This part closes the top of a solenoid valve's pressure tube and is the fixed pole that attracts the moving core; 3,000 a year, in dry gas at 10 bar. In mm above the pole face, the tube (11.5 bore, 12.6 outside) ends at 3.4 and is welded on; a coil of 12.9 bore slides over both, and its top at 18.4 is clamped through 2.1 of washers by an M8x1 nut, 4 high, at up to 3 Nm; and a spring adjuster, M4x0.5 with a 4.9 piston and a 3.5x1 O-ring, enters from below, with the piston's top at 13.4 and room to rise 1.6. The core's 8.6 nose comes from 1.6 to 0.6 below the face while its spring rises only from 6.5 to 9.5 N, so the pull must stay nearly even.

An even pull is the hard demand. Between flat faces it could rise (1.6/0.6)² = 7 times over the stroke, so a collar hangs 1.7 mm below the pole face. Its 9 mm bore laps the nose by 0.1 mm at rest, and its outside tapers to 9.6 mm, leaving a 0.3 mm rim that carries little flux.

The part is turned from 430, which is magnetic and can be welded to the tube. A spigot of 11.46 mm centres it there, and the body above is 12.6 mm, flush with the tube, so the coil slides over.

Inside, a 5 mm bore runs 15 mm deep and squeezes the O-ring by 25 %. Its mouth opens to 5.8 mm at 60° to lead the 5.5 mm ring in. An M4x0.5 thread follows.

The weakest section is the stud's relief, 6.6 mm round a 4 mm hole, 21.6 mm². The nut pulls 3 / (0.2 × 0.008) = 1.9 kN, or 87 MPa.

CAD program (build123d, mm):

```python
"""Core stop."""

from math import radians, tan
from build123d import *

POINT, LEAD_IN = 140, 60  # included angles of the drills, and of mouths that an O-ring enters
HEIGHT = 34.5
COLLAR_T = 1.5
CHAMBER_DEPTH = 8
SEAT_H = 3.5
LIFT = 1
FLOOR_Z = HEIGHT - CHAMBER_DEPTH
SEAL_PROUD = 0.2
SEAL_SET = 0.2
PLUNGER_Z = FLOOR_Z + SEAT_H - SEAL_SET + SEAL_PROUD
PLUNGER_L = 29
POCKET_D = 5
SHIM_T = 0.6
TUBE_BORE, TUBE_D, TUBE_L = 11.5, 12.6, 31
TUBE_Z = HEIGHT - COLLAR_T
STOP_Z = PLUNGER_Z + PLUNGER_L + SHIM_T + LIFT
STOP_L, STOP_BODY, STOP_BORE_L, CONE_BORE, CONE_RIM, CONE_H = 26, 17.8, 15, 9, 9.6, 1.7
STOP_MOUTH = 5.8  # leads the O-ring in
STUD_D = 8
ADJUSTER_D = 4
DOWN = (Align.CENTER, Align.CENTER, Align.MAX)


def tip(d):
    return d / 2 / tan(radians(POINT / 2))


def half_section(points):
    """The half section of a round piece, from (diameter, z) corners."""
    with BuildSketch(Plane.XZ) as section:
        Polygon(*[(d / 2, z) for d, z in points], align=None)
    return section.sketch


def drilled(d, depth):
    Cylinder(d / 2, depth, align=DOWN, mode=Mode.SUBTRACT)
    with Locations((0, 0, -depth)):
        Cone(0, d / 2, tip(d), align=DOWN, mode=Mode.SUBTRACT)


SPIGOT_L = TUBE_Z + TUBE_L - STOP_Z
STOP_PROFILE = [(CONE_RIM, -CONE_H), (TUBE_BORE - 0.04, 0), (TUBE_BORE - 0.04, SPIGOT_L), (TUBE_D, SPIGOT_L),
                (TUBE_D, STOP_BODY), (STUD_D, STOP_BODY), (STUD_D, STOP_L - 0.7), (STUD_D - 1.4, STOP_L)]
STUD_RELIEF = (STUD_D - 1.4, STOP_BODY, 1.8)


def turned(profile, grooves=()):
    revolve(half_section([(0, profile[0][1]), *profile, (0, profile[-1][1])]), Axis.Z)
    for root, z, width in grooves:
        revolve(half_section([(root, z), (2 * root, z), (2 * root, z + width), (root, z + width)]), Axis.Z, mode=Mode.SUBTRACT)


with BuildPart() as stop:
    turned(STOP_PROFILE, [STUD_RELIEF])
    Cylinder(CONE_BORE / 2, CONE_H, align=DOWN, mode=Mode.SUBTRACT)  # the collar keeps the pull even over the lift
    Hole(ADJUSTER_D / 2)
    with Locations(Rot(180, 0, 0)):
        CounterSinkHole(POCKET_D / 2, STOP_MOUTH / 2, STOP_BORE_L, LEAD_IN)
        drilled(POCKET_D - 0.2, STOP_BORE_L + 0.6)

result = stop.part
```
